- Rear panel of a robot's base. All supply lines plug in here, and a motor is taken out through the opening behind it.
- Datum: y left from the middle plane, z up from the foot. Box end face: y ±66, z 3 to 184 at its sides; opening y ±53, z 10.5 to 172.
- M4 threads in the box at (y, z) = (±59, 13), (±59, 174), (59, 90), (-59, 110).
- Main socket at (-26, 60): body 35 x 67 mm, four M4 screws at ±16, ±47 from its middle.
- Screw-in sockets: M20 x 1 at (32, 34), M16 x 1 at (13, 161), M10 x 1 at (36, 88) and (36, 124).
- Two M4 earth lugs inside, at y 8 and -22, z 138; the panel is part of the earth path.
- A tug of 200 N on the main plug, 158 mm out.
- Indoors; 1,000 a year.

The panel must hold threads, take a pull on the plug and conduct earth current. I cut it from 4 mm mild steel by laser, tap it and zinc-plate it. Paint would insulate the earth lugs, and aluminium threads wear sooner when sockets are changed.

Four millimetres gives the M4 screws nearly six turns and the fine socket threads four, so no nuts are needed behind the panel. The tug makes 200 × 0.158 = 32 N·m. Sideways the socket's screws are only 32 mm apart, so that is 1 kN, or 0.5 kN on each of two screws, which is still little for M4.

The outline is 130 x 178 mm with 4 mm corners, just inside the box's end. The main cut-out is 36 x 68 mm, half a millimetre clear of the socket's body on each side. With six screws out, the whole panel comes away and frees the opening for the motor.

The part in CadQuery (millimetres):

```python
"""Connector panel."""

import cadquery as cq

M4, M4_CLEARANCE = 4, 4.5

BOX_X = -157
PANEL_T = 4
PANEL_Y = (-65, 65)
PANEL_Z = (5, 183)
PANEL_SCREWS = [(59, 13), (59, 90), (59, 174), (-59, 13), (-59, 110), (-59, 174)]
MAIN_SOCKET, USER_SOCKET, LAN_SOCKET, AIR_PORTS = (-26, 60), (32, 34), (13, 161), [(36, 124), (36, 88)]  # y, z on the panel
MAIN_CUTOUT = (36, 68)
USER_THREAD, LAN_THREAD, AIR_THREAD = 20, 16, 10
EARTH_SCREWS = [(y, 138) for y in (8, -22)]
SOCKET_SCREWS = [(MAIN_SOCKET[0] + y, MAIN_SOCKET[1] + z) for y in (-16, 16) for z in (-47, 47)]

front = cq.Workplane("YZ", origin=(BOX_X, 0, 0))

cutout = (
    front.moveTo(*MAIN_SOCKET)
    .rect(*MAIN_CUTOUT)
    .extrude(-PANEL_T)
    .edges("|X")
    .fillet(3)
)

panel = (
    front.moveTo(sum(PANEL_Y) / 2, sum(PANEL_Z) / 2)
    .rect(PANEL_Y[1] - PANEL_Y[0], PANEL_Z[1] - PANEL_Z[0])
    .extrude(-PANEL_T)
    .edges("|X")
    .fillet(4)
    .cut(cutout)
)

result = (
    panel
    .pushPoints(PANEL_SCREWS).hole(M4_CLEARANCE)
    .pushPoints(SOCKET_SCREWS + EARTH_SCREWS).hole(M4)
    .pushPoints([USER_SOCKET]).hole(USER_THREAD)
    .pushPoints([LAN_SOCKET]).hole(LAN_THREAD)
    .pushPoints(AIR_PORTS).hole(AIR_THREAD)
)
```
